This piece carries the motor and gears of a card shuffler's right-hand feed; 200,000 a year. x is from the machine's middle, heights from the table, depth forward from the motor's face.

- Motor: 6.2 mm boss at (77.5, 37.3), M2 screws at (79.7, 45.5) and (75.3, 29.1).
- Steel pins 2 x 24, held here from depth −1: roller (44.5, 63.6), reduction gear (56.6, 42.9), kicker (74.3, 55.3). Their wheels begin at depths 3, 3.5 and 8.5. Tooth forces reach 6 N.
- Cover plate: rests at depth 19, 2 mm thick under the screw heads, with 2.2 x 6.5 screws at (40.5, 28.7), (94.4, 31) and (94.4, 65).
- Base floor: height 8.5, 2 mm thick; 2.9 x 9.5 screws come up at x 48 and 80, depth 4.6.
- Room: x 36.5 to 98.5; top from height 66.8 (x 37) to 71.6 (x 98); below height 25, depth up to 15.5. Two battery leads, 1.2 mm thick, pass the right end near x 95, at heights 11.5 and 17.

All the gear centres depend on this piece, so I put motor and pin seats in one ABS moulding, with those holes along the pull. The wall is 2 mm thick.

Each pin is pressed into a straight 1.97 mm seat, 0.03 mm tight and 3.3 mm long, behind a drafted way in. The bosses around the pins end 0.2 mm short of the wheels, so they also set the end play. Short bosses behind the wall close the seats.

The motor centres in a 6.3 mm hole, and its screws pass through 2.4 mm holes.

Three pillars reach depth 19 for the plate. They are cored from both ends, which keeps their walls even. A foot 2 mm thick runs along the lower edge to depth 14, with a rib at each end. Two bosses on it, 8.5 mm high, take in 7.5 mm of the base's screws: about 5 mm of full thread, and the point. Those two holes lie across the pull and need a slide.

The model, in CadQuery:

```python
"""Right gear case."""

from math import acos, atan2, cos, degrees, dist, radians, sin, tan
import cadquery as cq

WALL = 2
THIN = 1.6
DRAFT = 0.5
BOTTOM = 6.5
FLOOR = BOTTOM + WALL
PLATFORM, SLOPE = (39, 69), 4.5
SMALL_PILOT, SMALL_CLEAR, SMALL_BOSS = 1.7, 2.4, 4.6
LARGE_PILOT = 2.3
LARGE_BOSS = 5.8
MODULE = 0.6
PINION_TEETH, WHEEL_TEETH, SMALL_TEETH, KICKER_TEETH, ROLLER_TEETH = 12, 60, 24, 48, 20
WHEEL_W = 3.5
SMALL_W = 4.5
KICKER_W = 4
SECTOR_W = 4
ROLLER_GEAR_W = 6
ROLLER_X = 44.5
ROLLER_RISE = 1.7
TYRE_R = 7.5
TYRE_W = 9
FLANGE_W = 1
KICKER_X = 74.3
KICKER_RISE = 1.5
KICKER_R = 18
AXLE_START = -1
BORE = 2.2
HUB_D = 4.6
COLLAR = 0.5
END_PLAY = 0.2
PRESS_SOCKET = 1.97
SOCKET_L = 3.3
ROLLER_DEPTH, WHEEL_DEPTH, KICKER_DEPTH = 9.5, 4, 13
MOTOR_BOSS = 6.2
MOTOR_SCREW = 8.5
MOTOR_ANGLE = -15
CASE_DEPTH = 21
CASE_X = (37, 98)
CASE_TOP = (66.4, 69)
PLATE_BOTTOM = 25.2
CASE_FOOT_X, CASE_FOOT_DEPTH, CASE_SCREWS, CASE_SCREW_DEPTH, CASE_PILOT = 90, 14, (48, 80), 4.6, 8.5
SPACERS = ((40.5, 28.7), (94.4, 31), (94.4, 65))
SPACER_TOP = CASE_DEPTH - WALL
SIDES = (1, -1)


def lean(height, angle=DRAFT):
    return height * tan(radians(angle))


def platform(x):
    return PLATFORM[1] + lean(x - PLATFORM[0], SLOPE)


def polar(radius, angle, centre=(0, 0)):
    return centre[0] + radius * cos(radians(angle)), centre[1] + radius * sin(radians(angle))


def bearing(a, b):
    return degrees(atan2(b[1] - a[1], b[0] - a[0]))


def centres(teeth, other):
    return MODULE * (teeth + other) / 2


ROLLER = (ROLLER_X, platform(ROLLER_X) + ROLLER_RISE - TYRE_R)
KICKER = (KICKER_X, platform(KICKER_X) + KICKER_RISE - KICKER_R)
TO_ROLLER, TO_KICKER, APART = centres(WHEEL_TEETH, ROLLER_TEETH), centres(SMALL_TEETH, KICKER_TEETH), dist(ROLLER, KICKER)
WHEEL = polar(TO_ROLLER, bearing(ROLLER, KICKER) - degrees(acos((TO_ROLLER**2 + APART**2 - TO_KICKER**2) / (2 * TO_ROLLER * APART))), ROLLER)
MOTOR = polar(centres(WHEEL_TEETH, PINION_TEETH), MOTOR_ANGLE, WHEEL)
MOTOR_SCREWS = [polar(way * MOTOR_SCREW, 90 + MOTOR_ANGLE, MOTOR) for way in SIDES]
AXLES = (  # each with the depths between which its wheel runs
    (ROLLER, (ROLLER_DEPTH - ROLLER_GEAR_W - COLLAR, ROLLER_DEPTH + TYRE_W + FLANGE_W + COLLAR)),
    (WHEEL, (WHEEL_DEPTH - COLLAR, WHEEL_DEPTH + WHEEL_W + SMALL_W + COLLAR)),
    (KICKER, (KICKER_DEPTH - KICKER_W - COLLAR, KICKER_DEPTH + SECTOR_W + COLLAR)))


def pads(points, width, depth, z0, z1, draft=1):
    """Blocks that have this size at z0 and narrow toward z1."""
    return (
        cq.Workplane("XY", origin=(0, 0, z0))
        .pushPoints(points)
        .rect(width, depth)
        .extrude(z1 - z0, taper=draft)
    )


def peg(d, z0, z1, draft=1):
    """A round boss or core that has this diameter at its tip, z1, and widens toward z0."""
    height = abs(z1 - z0)
    start, way = cq.Vector(0, 0, z0), cq.Vector(0, 0, 1 if z1 > z0 else -1)
    if draft:
        solid = cq.Solid.makeCone(d / 2 + lean(height, draft), d / 2, height, start, way)
    else:
        solid = cq.Solid.makeCylinder(d / 2, height, start, way)
    return cq.Workplane(obj=solid)


def pilot(d, mouth, end):
    """A cored hole that has this diameter halfway down."""
    return peg(d - lean(abs(end - mouth)), mouth, end, DRAFT)


def socket(mouth):
    """A blind hole that an axle is pressed into: a drafted way in, then a straight seat."""
    seat = AXLE_START + SOCKET_L
    return peg(BORE, mouth, seat, DRAFT).union(peg(PRESS_SOCKET, seat, AXLE_START, 0))


# The right gear case, lying on its motor face
left, right = CASE_X
width = CASE_FOOT_X - left
case = (
    cq.Workplane("XY")
    .polyline([(left, FLOOR), (CASE_FOOT_X, FLOOR), (CASE_FOOT_X, 18), (right, PLATE_BOTTOM), (right, CASE_TOP[1]), (left, CASE_TOP[0])])
    .close()
    .extrude(WALL)
    .edges("|Z")
    .filter(lambda e: e.Center().y > CASE_TOP[0] - 1)
    .fillet(3)
)

# foot
case = (
    case
    .union(pads([(left + width / 2, FLOOR)], width, 2 * WALL, WALL, CASE_FOOT_DEPTH, DRAFT))
    .union(pads([(left + 0.8, FLOOR + 4), (CASE_FOOT_X - 0.8, FLOOR + 4)], THIN, 10, WALL, CASE_FOOT_DEPTH, DRAFT))
    .union(pads([(x, FLOOR + 3.5) for x in CASE_SCREWS], LARGE_BOSS, 10, WALL, CASE_SCREW_DEPTH + LARGE_BOSS / 2))
    .cut(cq.Workplane("XZ", origin=(0, FLOOR, 0)).rect(300, 300).extrude(10))
)
for x in CASE_SCREWS:
    core = pilot(LARGE_PILOT, -1, CASE_PILOT).rotate((0, 0, 0), (1, 0, 0), -90)
    case = case.cut(core.translate((x, FLOOR, CASE_SCREW_DEPTH)))

for x, y in SPACERS:
    case = (
        case
        .union(peg(SMALL_BOSS, WALL, SPACER_TOP, DRAFT).translate((x, y, 0)))
        .cut(pilot(SMALL_PILOT, SPACER_TOP, SPACER_TOP - 6).translate((x, y, 0)))
        .cut(peg(SMALL_PILOT + 0.4, 0, SPACER_TOP - 7.5, DRAFT).translate((x, y, 0)))
    )

for (x, y), span in AXLES:
    case = (
        case
        .union(peg(HUB_D, WALL, span[0] - END_PLAY).translate((x, y, 0)))
        .union(peg(HUB_D, 0, AXLE_START - 1.2).translate((x, y, 0)))
        .cut(socket(span[0]).translate((x, y, 0)))
    )

case = (
    case
    .copyWorkplane(cq.Workplane("XY", origin=(0, 0, CASE_DEPTH)))
    .pushPoints([MOTOR])
    .hole(MOTOR_BOSS + 0.1)
    .pushPoints(MOTOR_SCREWS)
    .hole(SMALL_CLEAR)
)

result = case
```
